- A dark window pane that closes an opening in a painted sheet-steel bracket and keeps dust out.
- The opening's corners, from its upper inner corner, across and down: (0, 0), (162, 0), (162, 24), (132, 70) and (71, 70) mm.
- It sits behind the steel, which is 2 mm thick. Around the opening there are at least 11 mm of flat steel inside.
- No screws may show from the front.
- No load but its own weight and a light knock. Indoors, 5 to 40 °C.
- There is one bracket on each side of the vehicle, with mirrored openings.
- 24 panes a year.

With no load to carry, the pane only needs to be dark, flat and easy to bond. Tinted acrylic sheet of 2 mm does that, and a laser cuts its outline cleanly in one pass.

The outline is the opening enlarged by 6 mm all round. That is the band for the adhesive, and it stays inside the 11 mm of flat steel, clear of the bracket's folds. The pane's corners come out rounded, which avoids sharp points where acrylic likes to crack.

Over 35 K the 174 mm pane grows about 0.35 mm more than the steel, little enough for a bonded edge of 6 mm. There are no holes. A flat pane can be turned round, so one shape serves both mirrored openings.

The part in build123d (millimetres):

```python
"""Front pane. x runs outward from the vehicle's middle and z up from the floor; the opening's upper inner corner is at x = 906, z = 213."""

from build123d import *

SKIN = 2
FRONT_PANE = [(906, 213), (1068, 213), (1068, 189), (1038, 143), (977, 143)]


def along(y):
    """The plane at y, with x and z as its coordinates; it faces the vehicle's front, toward -y."""
    return Plane.XZ.offset(-y)


def outline(points, mode=Mode.ADD):
    """A polygon where its corners say, whichever way round they are given."""
    area = sum(a[0] * b[1] - b[0] * a[1] for a, b in zip(points, [*points[1:], points[0]]))
    return Polygon(*(points if area > 0 else points[::-1]), align=None, mode=mode)


plane = along(0)
opening = FRONT_PANE
lap = 6

with BuildPart() as sheet:
    with BuildSketch(plane):
        outline(opening)
        offset(amount=lap)
    extrude(amount=SKIN / 2, both=True)

result = sheet.part
```
